Closing the underside of a small servo is this part's job. The body above is 40 x 20 mm and ends at height 6.6, counted from the servo's underside, with a recess of 39.05 x 19.05 mm inside its rim that goes up to 7.2. Four 2 mm screws enter from below on 35.4 x 15.2 mm; their heads are 3.2 mm across and 1.3 high and may not stand proud. The motor's tail comes down to 1.2 mm. A circuit board 1.0 mm thick has its underside at 10.1 and must be shut in under ledges at 11.3, which lie at x = 2.5 and 13.5 from mid-length, beyond 7.8 mm either side of the centre line. A rubber lead sleeve passes the +x end wall through a 5.6 x 3 mm window centred at height 6.5. It sees dust and splashes, and 200,000 are needed a year.

The cover is a shallow tray in PA6-GF30, injection moulded and parted at the seam. The floor is 1.0 mm thick, which leaves 0.2 mm under the motor's tail. A bevel 1.7 mm wide and 2.7 high runs round the bottom edge.

A lip 0.7 mm high enters the body's recess with 0.05 mm of play a side. It aligns the two mouldings and makes splashes turn a corner, without a gasket.

The screw heads sink into open corner notches 1.3 mm deep. Posts above them carry the clamping force straight to the seam.

Four fingers rise to 10.1 mm under the board's edges, opposite the ledges. They trap the board with 0.2 mm of play, so it needs no screws. Small webs tie them to the walls. The webs are 1.1 mm wide, like the fingers, and drafted from the same level, so their sides are flush. Webs 0.7 mm wide would leave a slit on each side, 0.2 mm deep but only 0.04 to 0.1 wide; the steel that moulds it would be a feather that soon breaks. As the webs are thicker than the 1.0 mm wall, faint sink marks may show outside.

The lower half of the lead's window is cut in the end wall, so the sleeve is laid in and pinched as the cover closes. The gate's pip lies in a 0.3 mm dimple, with a pad inside to keep the floor's thickness.

The part in CadQuery (millimetres):

```python
"""Bottom cover."""

import math
import cadquery as cq

LENGTH = 40
WIDTH = 20
CORNER_R = 1.2
DRAFT = 0.5
SLOPE = math.tan(math.radians(DRAFT))
WALL = 1.0
FLOOR = 1.0
FINE_LEAD_IN = 0.2
EDGE_BREAK = 0.1
LOW_SEAM = 6.5
HIGH_SEAM = 26
LAP, LAP_PLAY = 0.7, 0.05  # a lip inside each seam aligns the mouldings and sheds splashes, with no gasket
SKIRT = (WALL - LAP_PLAY) / 2
LOW_JOINT = LOW_SEAM + LAP
BEVEL_W, BEVEL_H, BEVEL_BLENDS = 1.7, 2.7, (0.4, 1.0)  # blended into the bottom face and into the walls
GATE_X, DIMPLE_D, DIMPLE_DEPTH, PIP_D = -1.5, 2.2, 0.3, 1.0
SCREW_PITCH = (35.4, 15.2)
HEAD_H = 1.3
NOTCH_R = 1.9
CLEAR_D = 2.2
POST_R = 2.05
CORNERS = [(i * SCREW_PITCH[0] / 2, j * SCREW_PITCH[1] / 2) for j in (-1, 1) for i in (-1, 1)]
BOARD_Z = 10.1
LEDGE_X, LEDGE_Y, LEDGE_T, FINGER_WEB = (2.5, 13.5), 7.8, 1.1, (1.1, 0.5)
NECK = (5.6, 3)
GROMMET_R = 0.5


def section_size(z, inset=0.0):
    """Length and width of the case at height z, which is widest at the lower seam."""
    inset += abs(z - LOW_SEAM) * SLOPE
    return LENGTH - 2 * inset, WIDTH - 2 * inset


def outline(z, inset=0.0):
    sketch = cq.Sketch().rect(*section_size(z, inset)).vertices().fillet(CORNER_R - min(inset, SKIRT))
    return sketch.reset().moved(cq.Location((0, 0, z)))


def corner_blocks(radius):
    """Four blocks that run from the screws out past the corners, rounded about the screws."""
    return (
        cq.Sketch()
        .rarray(SCREW_PITCH[0] + 4 * radius, SCREW_PITCH[1] + 4 * radius, 2, 2)
        .rect(6 * radius, 6 * radius)
        .reset()
        .vertices()
        .fillet(radius)
        .reset()
    )


def turn(profile, x=0.0, y=0.0):
    """Revolves a profile of (diameter, z) about the upright through x, y; it is closed along the axis."""
    points = [(0, profile[0][1]), *[(d / 2, z) for d, z in profile], (0, profile[-1][1])]
    return cq.Workplane("XZ", origin=(x, y, 0)).polyline(points).close().revolve(360, (0, 0, 0), (0, 1, 0))


def cable_notch():
    """The window for the grommet's neck, half in each of the two mouldings at the lower seam."""
    return (
        cq.Workplane("YZ", origin=(LENGTH / 2 - 2 * WALL, 0, LOW_SEAM))
        .rect(*NECK)
        .extrude(3 * WALL)
        .edges("|X")
        .fillet(GROMMET_R)
    )


def bottom_room():
    bevel = math.atan2(BEVEL_W, BEVEL_H)
    knee = BEVEL_H + WALL * math.tan(bevel / 2)
    length, width = section_size(knee, WALL)
    narrower = 2 * (knee - FLOOR) * math.tan(bevel)
    room = (
        cq.Workplane(origin=(0, 0, FLOOR))
        .rect(length - narrower, width - narrower)
        .workplane(offset=knee - FLOOR)
        .rect(length, width)
        .workplane(offset=LOW_JOINT - knee)
        .rect(*section_size(LOW_SEAM, WALL))
        .loft(ruled=True)
    )
    # the walls round the head notches, and the screw posts on them
    notch_walls = cq.Workplane().placeSketch(corner_blocks(NOTCH_R + WALL)).extrude(HEAD_H + WALL)
    posts = cq.Workplane().placeSketch(corner_blocks(POST_R + LOW_JOINT * SLOPE)).extrude(LOW_JOINT, taper=DRAFT)
    return room.cut(notch_walls).cut(posts)


def board_fingers():
    """Four fingers, webbed to the walls, shut the board in under the ledges of the middle case."""
    finger_w = WIDTH / 2 - WALL - LAP_PLAY - LEDGE_Y
    fingers = (
        cq.Workplane(origin=(0, 0, FLOOR))
        .pushPoints([(x, side * (LEDGE_Y + finger_w / 2)) for x in LEDGE_X for side in (-1, 1)])
        .rect(LEDGE_T, finger_w)
        .extrude(BOARD_Z - FLOOR, taper=DRAFT)
    )
    # the webs have the fingers' width and draft, so that no slit is left beside them
    webs = (
        cq.Workplane(origin=(0, 0, FLOOR))
        .pushPoints([(x, side * (WIDTH / 2 - WALL)) for x in LEDGE_X for side in (-1, 1)])
        .rect(*FINGER_WEB)
        .extrude(LOW_JOINT - FLOOR, taper=DRAFT)
    )
    # their feet end inside the bevelled wall
    limit = (
        cq.Workplane()
        .placeSketch(outline(0, BEVEL_W + SKIRT), outline(BEVEL_H, SKIRT), outline(HIGH_SEAM, SKIRT))
        .loft(ruled=True)
    )
    return fingers.union(webs).intersect(limit)


part = cq.Workplane().placeSketch(outline(0, BEVEL_W), outline(BEVEL_H), outline(LOW_SEAM)).loft(ruled=True)
for z, radius in zip((0, BEVEL_H), BEVEL_BLENDS):
    part = part.edges(
        cq.selectors.BoxSelector((-LENGTH, -WIDTH, z - EDGE_BREAK), (LENGTH, WIDTH, z + EDGE_BREAK))
    ).fillet(radius)

lip = cq.Workplane().placeSketch(outline(LOW_SEAM, SKIRT + LAP_PLAY)).extrude(LAP)
part = part.union(lip).faces(">Z").edges().chamfer(FINE_LEAD_IN)
part = part.cut(bottom_room()).union(board_fingers())
part = part.cut(cq.Workplane().placeSketch(corner_blocks(NOTCH_R)).extrude(HEAD_H))
for x, y in CORNERS:
    part = part.cut(turn([(CLEAR_D, HEAD_H), (CLEAR_D + 2 * SLOPE * (LOW_JOINT - HEAD_H), LOW_JOINT)], x, y))
part = part.cut(cable_notch())
# the gate's pip lies in a dimple
part = part.union(
    turn([(DIMPLE_D + 2 * FLOOR, FLOOR), (DIMPLE_D, FLOOR + DIMPLE_DEPTH)], GATE_X)  # a pad keeps the floor even
)
part = part.cut(turn([(DIMPLE_D, 0), (DIMPLE_D - 2 * DIMPLE_DEPTH, DIMPLE_DEPTH)], GATE_X))
part = part.union(turn([(PIP_D, 0), (PIP_D, DIMPLE_DEPTH)], GATE_X))

result = part
```
